- Job: anchor for the rod that tensions a rubber track. The rod pulls the front pulley's bearing forward; a nut ahead of this part holds it.
- Datum: the point on the side plate's outer face at its front edge, level with the rod.
- Rod: M6, parallel to the plate, 5.5 mm off its face. It slides through when adjusted.
- Nut: M6, 10 mm across flats. It must sit ahead of the plate's edge, as it would foul the plate's face.
- Plate: 5 mm aluminium with two M4 threads, 6 mm behind the edge, 12 mm above and below the rod.
- Room: 25 mm above the rod to a bracket, 16 mm out from the plate, 25 mm back from the edge.
- Load: 400 N rearwards from the nut.
- Outdoors, wet.
- 400 a year.

The nut pushes rearwards with 400 N, 5.5 mm off the plate, so the part must resist tipping as well as sliding. I saw it from 12 mm square 6061 bar, 36 long, and drill it in a jig; a bar this size needs no milling.

Its front face is flush with the plate's edge, which puts the nut in free air where a socket reaches it. Tipping about the rear edge loads the two M4 screws with 400 × 5.5 / 6 = 367 N together, which is little for them.

The rod's hole is 6.6, so the rod slides freely. It leaves 2.2 mm of metal towards the plate and 3.2 outside. The screw holes are countersunk, so no heads stand out to catch. Countersinks of 9 mm fit the 12 mm width with 1.5 to spare on each side.

The part in OpenSCAD (millimetres):

```openscad
// Tension block. Its origin lies on the plate's face, 6 behind the plate's front edge and level with the rod; x runs to the rear along the rod, z out from the plate.

$fn = 96;

TUG_T = 11;
BLOCK_W = 12;
BLOCK_L = 36;
BLOCK_HOLES = 24;
CLEAR_4 = 4.5;
CLEAR_6 = 6.6;
SINK = 2.24;  // head of ISO 10642, times d
eps = 0.01;

module bore(d, start, end) {
    translate([0, 0, start - eps])
        cylinder(d = d, h = end - start + 2 * eps);
}

// For ISO 10642, in a face at z that looks up.
module countersink(d, z) {
    r = SINK * d / 2;
    translate([0, 0, z - r])
        cylinder(r1 = 0, r2 = r + eps, h = r + eps);
}

difference() {
    translate([-BLOCK_W / 2, -BLOCK_L / 2, 0])
        cube([BLOCK_W, BLOCK_L, BLOCK_W]);

    for (s = [-1, 1])
        translate([0, s * BLOCK_HOLES / 2, 0]) {
            bore(CLEAR_4, 0, BLOCK_W);
            countersink(4, BLOCK_W);
        }

    translate([0, 0, TUG_T / 2])
        rotate([90, 0, 90])
            bore(CLEAR_6, -BLOCK_W, BLOCK_W);
}
```
